A robot's linkage turns on 20 mm pins, and each pin end needs a cap that clamps either a plate with a 20 mm hole or the inner ring of a 20 x 37 x 9 ball bearing, while the outer ring, flush with it, and the link swing past. The pin stops 0.3 mm below the ring's face and has an M5 thread in its end; the ring's face reaches out to about 25 mm diameter, and the screw pulls with about 6 kN. The same cap must also serve at the bottom of a recess 31.5 mm wide and 10 mm deep, whose outer 6 mm have to stay free, and in another 32 mm wide and 4 mm deep. One arm takes 14, which makes 3,500 a year.

At 3,500 a year one common cap is worth having, so the tightest place sets its size: 31 mm across for the 31.5 mm recess, and 3.5 mm thick, which leaves 6.5 mm free above it.

On the bearing side a step of 23.5 mm stands 0.5 mm proud. On a bearing it touches only the inner ring, and the rest of the disc overhangs without rubbing. The step bears on the ring between 20 and 23.5 mm, about 120 mm², so 6 kN gives 50 MPa.

A countersunk M5 keeps the outside flush. Its seat takes most of the thickness and leaves only about 0.65 mm of straight hole, which is why I choose 7075 over a softer alloy. The cap is turned from bar, countersunk and parted off. The step is turned last, because it is the face that has to be true.

CAD program (OpenSCAD, mm):

```openscad
// Pin cap.

$fn = 96;

PIN_COLLAR = 24;
CAP_D = 31;
CAP_T = 3.5;

step = PIN_COLLAR - 0.5;
screw = 5;
screw_hole = 5.5;
screw_head = 2.24 * screw;
edge = 0.4;

rotate_extrude()
    polygon([
        [screw_hole / 2, 0],
        [step / 2, 0],
        [step / 2, 0.5],
        [CAP_D / 2 - edge, 0.5],
        [CAP_D / 2, 0.5 + edge],
        [CAP_D / 2, CAP_T - edge],
        [CAP_D / 2 - edge, CAP_T],
        [screw_head / 2, CAP_T],
        [screw_hole / 2, CAP_T - (screw_head - screw_hole) / 2]
    ]);
```
